This lever turns on a palletizing robot's shoulder axis and lifts the forearm through a push rod. Datum: the shoulder axis, x to the rear, z up, y along the axis.

- Reducer output: face at y = -90, Ø140, six M10 through screws that stand out 15 mm, at 52 mm radius, 12° either side of 60°, 180° and 300°. Its fixed case, Ø176, starts at y = -102.
- The lower arm swings beside it, up to y = -60. Its round foot has a radius of 106 mm.
- A fixed ring round the reducer, 115 mm in radius, starts at y = -117. A fixed wall below and in front comes within 145 mm of the axis.
- Push rod pivot: x = 255, z = -4. The rod's eye, 32 mm wide, is centred on y = 0 between two 6005 bearings (47 × 12 mm). The cover on each side has six M5 screws on a 58 mm circle.
- Torque 1,200 N m; rod force up to 9.7 kN either way.
- With the rod's pivot swung down 21°, a 16 mm buffer, held by one M6 screw, lands on a level face at z = -192, near x = 253.
- With it swung up 113°, another 16 mm buffer, held by two M6 screws 26 mm apart, meets a fixed lug 116 mm from the axis, between y = -94 and -127. The lug's face lies on the ray at 323°, counted from x towards z.
- 300 a year.

The reducer and the push rod lie in different planes, so the lever has to step sideways round the lower arm. Milled from solid, that would be mostly chips. I cast it in sand in ductile iron, which stands the knocks of the stops, and mill it from both sides. Straight flanks would tear the sand as the pattern is drawn, so they taper by 1.5° from the parting at y = 0, as the fork's boss does. Beside the hub that takes about 2 mm off each flank, and the outline is 2 mm fuller there to make up for it.

The hub lies between y = -94 and -64, 4 mm clear of the lower arm. A 4 mm recess centres it on the reducer's output. The six M10 threads are blind, so grease stays in.

At the other end a fork straddles the rod's eye. It is 66 mm over its faces with a 34 mm slot, and one Ø47 bore through both sides keeps the bearings in line. Six M5 threads on each face take a cover.

Both stops are part of the casting. A horn under the fork carries the first buffer, tilted 21° so that it lands flat. The taper lets its cast seat fall away by 0.4 mm, 14 mm either side of the parting, which the soft buffer takes up. A finger reaches over the reducer's case, about 5 mm clear of it, for the second.

The model, in CadQuery:

```python
"""Crank."""

import math
import cadquery as cq

NEAR = (0, -1, 0)
FAR = (0, 1, 0)
REAR = (1, 0, 0)
PITCH = {5: 0.8, 6: 1, 10: 1.5}
DRAFT, STOCK, CAST_FILLET, LEAD_IN, DRILL_POINT = 1.5, 3, 4, 0.5, 140
TIGHT = 0.012


def side_plane(way, y, at=(0, 0)):
    return cq.Plane((at[0], y, at[1]), REAR, way)


def polar(r, angle):
    return r * math.cos(math.radians(angle)), r * math.sin(math.radians(angle))


def circle_of(count, pcd, start=0):
    return [polar(pcd / 2, start + 360 * k / count) for k in range(count)]


TAIL = (255, -4)  # the push rod's pivot (x, z)
B6005_OD = 47
J3_CARRIER = 140
J3_OUT_POINTS = [polar(52, post + a) for post in (60, 180, 300) for a in (-12, 12)]
J3_FACE_Y = -90
PILOT_DEPTH = 4
PUSH_CAP_POINTS = circle_of(6, 58, 30)
PUSH_FORK, PUSH_GAP, PUSH_BOSS_R = 33, 17, 35  # half widths of the fork and of its slot; radius of its boss
SHOULDER_BUFFER_POINTS = [(-13, 0), (13, 0)]
J3_STOP_R = 116
FINGER_ANGLE = 210
CRANK_HUB_R, CRANK_NEAR, CRANK_FAR = 82, J3_FACE_Y - PILOT_DEPTH, -64
CRANK_SIDE = [(20, 72, 10), (112, -26, 90), (196, -11, 8), (232, 20, 10), (279, 12, 20), (312, -69, 4), (286, -79, 4), (272, -72, 4), (213, -68, 10), (140, -90, 130), (20, -76, 10)]  # (x, z, corner radius) at the parting
CRANK_PLAN = [(0, -91, 0), (138, -91, 20), (200, -31, 6), (330, -31, 0), (330, 31, 0), (200, 31, 10), (116, -67, 15), (0, -67, 0)]  # (x, y, corner radius)
CRANK_SLOT = [(196, 60, 0), (212, -50, 12), (340, -56, 0), (340, 60, 0)]
CRANK_BUFFER_PLANE = cq.Plane((299, 0, -74), FAR, (5, 0, -13))  # at the horn's tip, square to the level face when they meet
HORN_RIB, HORN_RIB_Y = [(206, -56, 3), (301, -57, 3), (305, -67, 3), (286, -74, 3), (272, -68, 4), (206, -65, 3)], 35
FINGER_FLANK, FINGER_Y, FINGER_BUFFER_Y = -15, -114, -103
FINGER, FINGER_ROOM_R = [(60, FINGER_FLANK, 4), (140, FINGER_FLANK, 4), (133, -46, 8), (74, -46, 10), (40, -62, 4)], 93.5
FINGER_BUFFER_PLANE = cq.Plane(
    side_plane(NEAR, CRANK_FAR + STOCK).location
    * cq.Location((0, 0, 0), (0, 0, 1), FINGER_ANGLE)
    * cq.Location((J3_STOP_R, FINGER_FLANK, 0), (1, 0, 0), DRAFT - 90)
    * cq.Location((0, FINGER_BUFFER_Y - CRANK_FAR - STOCK, 0))
)


def outline(plane, corners, inset=0):
    """Draws clockwise (u, v, radius) corners, moved inward by the inset; a radius shrinks where its sides are too short for it."""
    points = [cq.Vector(c[0], c[1]) for c in corners]
    count = len(points)
    ways = [((points[k - 1] - p).normalized(), (points[(k + 1) % count] - p).normalized()) for k, p in enumerate(points)]
    halves = [a.getAngle(b) / 2 for a, b in ways]
    wanted = [c[2] / math.tan(h) for c, h in zip(corners, halves)]
    room = [0.96 * (points[k] - points[k - 1]).Length / max(wanted[k] + wanted[k - 1], 1e-6) for k in range(count)]
    arcs = []
    for k, (p, (a, b), h) in enumerate(zip(points, ways, halves)):
        t = wanted[k] * min(1, room[k], room[(k + 1) % count])
        middle = (a + b).normalized()
        arc = [p + a * t, p + middle * (t * (1 - math.sin(h)) / math.cos(h)), p + b * t]
        if inset:
            centre = p + middle * (t / math.cos(h))
            change = math.copysign(inset, a.cross(b).z) / (t * math.tan(h))
            arc = [centre + (q - centre) * (1 - change) for q in arc]
        arcs.append([(q.x, q.y) for q in arc])

    plane = plane.moveTo(*arcs[0][0])
    for k, (start, mid, end) in enumerate(arcs):
        if k:
            plane = plane.lineTo(*start)
        if corners[k][2]:
            plane = plane.threePointArc(mid, end)
    return plane.close()


def sideways(corners, y0, y1, edge=0):
    """An (x, z) outline drawn from y0 to y1 with draft; its far edge is rounded."""
    inset = abs(y1 - y0) * math.tan(math.radians(DRAFT))
    base = outline(cq.Workplane("XZ", origin=(0, y0, 0)), corners)
    body = outline(base.workplane(offset=y0 - y1), corners, inset).loft(ruled=True)
    if edge:
        body = body.faces(">Y" if y1 > y0 else "<Y").edges().fillet(edge)
    return body


def disc(r, y0, y1, at=(0, 0)):
    """A round boss drawn from y0 to y1 with draft."""
    inset = abs(y1 - y0) * math.tan(math.radians(DRAFT))
    return (
        cq.Workplane("XZ", origin=(at[0], y0, at[1]))
        .circle(r)
        .workplane(offset=y0 - y1)
        .circle(r - inset)
        .loft(ruled=True)
    )


def blend(casting, shape, r=CAST_FILLET):
    """Joins a shape to the casting, and fillets the inside corners where the two meet."""
    old = cq.Compound.makeCompound(casting.edges().vals() + shape.edges().vals())

    def is_new(edge):
        return cq.Vertex.makeVertex(*edge.positionAt(0.5).toTuple()).distance(old) > 0.001

    return casting.union(shape).edges().filter(is_new).fillet(r)


def revolved(profile):
    """A solid turned about Z from (diameter, z) points."""
    return (
        cq.Workplane("XZ")
        .polyline([(d / 2, z) for d, z in profile])
        .close()
        .revolve(360, (0, 0, 0), (0, 1, 0))
        .solids()
        .val()
    )


def tap(body, plane, points, m, length):
    """Drills and taps holes."""
    core, depth = round(m - PITCH[m] + 0.01, 1), length + 3 * PITCH[m]
    tip = depth + core / 2 / math.tan(math.radians(DRILL_POINT / 2))
    tool = revolved([(0, 1), (m, 1), (m, -length), (core, -length), (core, -depth), (0, -tip)])
    return body.cut(cq.Workplane(plane).pushPoints(points).eachpoint(lambda at: tool.moved(at), True))


def face_off(body, plane, d):
    """Mills a round seat level with the plane."""
    return body.cut(cq.Workplane(plane).circle(d / 2).extrude(STOCK + 2))


def bore(body, plane, d, depth):
    """Bores a fitting seat with a lead-in."""
    over, mouth = STOCK + 2, d + 2 * LEAD_IN
    tool = revolved([(0, -depth), (d, -depth), (d, -LEAD_IN), (mouth, 0), (mouth, over), (0, over)])
    return body.cut(cq.Workplane(obj=tool.moved(plane.location)))


def crank_half(end):
    """The lever from the parting at y = 0 toward one side, with draft; its edges are rounded, save those on the parting."""

    def is_rounded(edge):
        tangent = edge.tangentAt(0.5)
        return abs(edge.positionAt(0.5).y) > 0.01 and abs(tangent.y) < 0.999 and abs(tangent.z) < 0.999

    plan = outline(cq.Workplane("XY"), CRANK_PLAN).extrude(100, both=True)
    return sideways(CRANK_SIDE, 0, end).intersect(plan).edges().filter(is_rounded).fillet(2.5)


def crank_skin():
    crank = crank_half(-100).union(crank_half(40))
    crank = blend(crank, disc(CRANK_HUB_R, CRANK_FAR + STOCK, CRANK_NEAR - STOCK))

    finger_room = disc(FINGER_ROOM_R, FINGER_Y - 1, J3_FACE_Y).faces(">Y").edges().fillet(CAST_FILLET)
    finger = (
        sideways(FINGER, CRANK_FAR + STOCK, FINGER_Y, 2)
        .rotate((0, 0, 0), NEAR, FINGER_ANGLE)
        .cut(finger_room)
    )
    crank = blend(crank, finger)

    crank = crank.union(sideways(HORN_RIB, 0, -HORN_RIB_Y, 1.5).union(sideways(HORN_RIB, 0, HORN_RIB_Y, 1.5)))

    boss_y = PUSH_FORK + STOCK
    crank = blend(crank, disc(PUSH_BOSS_R + 0.5, 0, -boss_y, TAIL).union(disc(PUSH_BOSS_R + 0.5, 0, boss_y, TAIL)))
    return crank.cut(outline(cq.Workplane("XZ"), CRANK_SLOT).extrude(PUSH_GAP, both=True))


def make_crank():
    crank = crank_skin()

    # hub and finger
    crank = face_off(crank, side_plane(NEAR, CRANK_NEAR), 170)
    crank = face_off(crank, side_plane(FAR, CRANK_FAR), 170)
    crank = face_off(crank, side_plane(FAR, CRANK_FAR, polar(106, FINGER_ANGLE - 18)), 96)
    crank = bore(crank, side_plane(NEAR, CRANK_NEAR), J3_CARRIER, PILOT_DEPTH)

    # push rod's fork
    push_planes = [side_plane(way, way[1] * PUSH_FORK, TAIL) for way in (NEAR, FAR)]
    for plane in push_planes:
        crank = face_off(crank, plane, 76)
    crank = bore(crank, push_planes[1], B6005_OD - TIGHT, 2 * PUSH_FORK + STOCK + 1)

    # screw holes
    crank = tap(crank, side_plane(NEAR, J3_FACE_Y), J3_OUT_POINTS, 10, 18)
    for plane in push_planes:
        crank = tap(crank, plane, PUSH_CAP_POINTS, 5, 11)
    crank = tap(crank, CRANK_BUFFER_PLANE, [(0, 0)], 6, 10)
    return tap(crank, FINGER_BUFFER_PLANE, SHOULDER_BUFFER_POINTS, 6, 11)


result = make_crank()
```
